On top of a toy robot's right forearm runs a narrow ridge with a flat recess 0.3 mm deep, and this dark trim piece fills it and gives the ridge some machine-like detail. Measured along the forearm from the elbow, the recess runs from 15 to 37.6 mm; it is 3.2 mm wide at the rear, 3.6 mm at 30.5, 6.2 mm at 34 and 4 mm at the front end, plus 0.1 mm of clearance all round at its floor, from which the sides slope outward by 47°. Nothing covers it, it carries no load beyond a child's fingers, and it must not offer an edge to pick at; 100,000 are needed a year.

A dark accent on a light shell could be painted, but a small ABS moulding in its own colour needs no mask and keeps its edge. It is cemented into the recess.

The outline is the recess's own, so the clearance is the same all round and the arrow shape fits one way only. The base is 1.2 mm thick: 0.3 mm sits in the recess and about 0.9 mm shows. Its lower edge thus lies in the recess, where a fingernail can hardly get under it. Its flanks lean in by 8°, which lets the piece leave the mould freely.

The detail is three bars, 3 mm long and 2.2 mm wide, that rise 0.4 mm, and a pointed button over the widest part that rises 0.7 mm. Both have sloping sides.

The part in build123d (millimetres):

```python
"""Forearm insert."""

import math
from build123d import *

DRAFT = 1.5
INSERT = [(15, -1.6), (30.5, -1.8), (34, -3.1), (37.6, -2), (37.6, 2), (34, 3.1), (30.5, 1.8), (15, 1.6)]


def tan(degrees):
    return math.tan(math.radians(degrees))


def spot(axis, u, v, w):
    """The point that lies w along an axis and u, v across it."""
    return Vector(*{"x": (w, u, v), "y": (u, w, v), "z": (u, v, w)}[axis])


def oblong(u0, u1, v0, v1, r=0):
    return [(u0, v0, r), (u1, v0, r), (u1, v1, r), (u0, v1, r)]


def corners_of(points):
    """Each corner with the directions in and out of it, and whether the outline runs anticlockwise (1) or not (-1)."""
    corners = [Vector(*p[:2]) for p in points]
    pairs = list(zip(corners, corners[1:] + corners[:1]))
    ways = [(b - a).normalized() for a, b in pairs]
    return [(p, ways[k - 1], ways[k]) for k, p in enumerate(corners)], math.copysign(1, sum(a.cross(b).Z for a, b in pairs))


def offset_corners(points, grow):
    corners, turn = corners_of(points)
    return [p + Vector(a.Y + b.Y, -a.X - b.X) * (turn * grow / (1 + a.dot(b))) for p, a, b in corners]


def outline(axis, points, w, grow=0):
    """A closed wire through corners (u, v) or (u, v, radius), set outward by grow."""
    (corners, turn), runs = corners_of(points), []
    for given, moved, (_, a, b) in zip(points, offset_corners(points, grow), corners):
        run, bend = [moved], math.atan2(a.cross(b).Z, a.dot(b))
        if any(given[2:]):
            r = max(given[2] + grow * math.copysign(1, bend * turn), 0.2)
            reach = r * math.tan(abs(bend) / 2)
            run = [run[0] - a * reach, run[0] + (b - a).normalized() * (r / math.cos(bend / 2) - r), run[0] + b * reach]
        runs.append([spot(axis, q.X, q.Y, w) for q in run])
    edges = []
    for run, following in zip(runs, runs[1:] + runs[:1]):
        if len(run) > 1:
            edges.append(Edge.make_three_point_arc(*run))
        edges.append(Edge.make_line(run[-1], following[0]))
    return Wire(edges)


def prism(axis, points, a, b, draft=DRAFT, grow=0, at=None):
    """An outline drawn along an axis from a to b. It narrows toward b by its draft, and has its true size at a, or at "at"."""
    rate, at = math.copysign(1, b - a) * tan(draft), a if at is None else at
    loft = Solid.make_loft([outline(axis, points, w, grow - rate * (w - at)) for w in (a, b)], ruled=True)
    flat = lambda face: all(edge.geom_type != GeomType.CIRCLE for edge in face.edges())
    return Solid(Shell([Face(Wire.make_polygon([edge @ 0 for edge in face.outer_wire().order_edges()])) if flat(face) else face for face in loft.faces()]))


with BuildPart() as insert:
    add(prism("z", INSERT, 0, 1.2, 8))
    add(prism("z", [(32, -1.1), (34, -2.2), (36.6, -1.2), (36.6, 1.2), (34, 2.2), (32, 1.1)], 1, 1.9, 15))
    add([prism("z", oblong(x, x + 3, -1.1, 1.1), 1, 1.6, 10) for x in (17, 21.5, 26)])

result = insert.part
```
